A salvage boat's deckhouse lifts off for battery changes. On the fore deck its lower edge must seal against spray. Sixty boats a year need one such seal each.

Measured in mm from the deck's step, y forward, x from the centre plane:

- House wall: 2 thick, outer face 80 out as far as y 127, then at 45° to a front face at y 151.
- The wall's edge stops 2.1 above the deck.
- A raised rim on the deck stands inside the wall; its foot is 2.5 in from the wall's outer face.
- At y 7 the seal meets another that climbs the step.
- Only magnets hold the house down, so the seal must yield easily.
- It must recover after each of many openings, in sun and wet.

Magnets cannot crush a hard seal, so this one is soft closed-cell foam, which also takes up no water. It is laser-cut from 3 mm sheet in one piece and sticks to the deck with its own adhesive.

With the house on, 3 becomes 2.1: a squeeze of 30%, which leaves some give for an uneven edge. The strip is 3 wide. Its inner edge lies against the foot of the rim, which guides it when it is stuck down, and its outer edge shows 0.5 beyond the wall. The 2 mm wall therefore lands with 0.5 of foam on each side.

The strip follows both sides, the two bevels and the front without a joint. Its ends are cut square at y 7, where they butt against the step's seals.

The part in build123d (millimetres):

```python
"""Fore gasket. Here y is measured from the boat's transom, so the deck's step lies at y 438; z = 0 is the deck."""

import math
from build123d import *

LENGTH = 785
STEP_Y = 438
GASKET_T = 3
GASKET_W = 3
LOWER_HALF = 60
LOWER_Y = 232
UPPER_HALF = 80
UPPER_Y = 379
BEVEL_Y = 565
BEVEL = 24
FRONT_Y = BEVEL_Y + BEVEL
COAMING_IN = 2.5
STEP_RAKE = 7
UP = (0, 0, 1)


def tan(degrees):
    return math.tan(math.radians(degrees))


def keep_between(y0, y1):
    with Locations((0, (y0 + y1) / 2)):
        Rectangle(LENGTH, y1 - y0, mode=Mode.INTERSECT)


def house_plan(inset):
    """The deckhouse seen from above: a narrow lower house aft, a wider upper house forward."""
    corner = inset * tan(22.5)
    starboard = [(LOWER_HALF - inset, LOWER_Y + inset), (LOWER_HALF - inset, UPPER_Y + inset), (UPPER_HALF - inset, UPPER_Y + inset),
                 (UPPER_HALF - inset, BEVEL_Y - corner), (UPPER_HALF - BEVEL - corner, FRONT_Y - inset)]
    with BuildSketch() as plan:
        Polygon(*starboard, *[(-x, y) for x, y in reversed(starboard)], align=None)
    return plan.sketch


def rim_flat(outer, inner, fore):
    """A strip that follows the houses' walls on one deck."""
    with BuildSketch() as flat:
        add(house_plan(outer))
        add(house_plan(inner), mode=Mode.SUBTRACT)
        keep_between(*((STEP_Y, LENGTH) if fore else (0, STEP_Y)))
    return flat.sketch


def gasket_flat(fore):
    with BuildSketch() as flat:
        add(rim_flat(COAMING_IN - GASKET_W, COAMING_IN, fore))
        keep_between(STEP_Y + STEP_RAKE if fore else 0, LENGTH)
    return flat.sketch


flat = gasket_flat(True)
thickness = GASKET_T

with BuildPart() as cut:
    extrude(flat, thickness, dir=UP)

result = cut.part
```
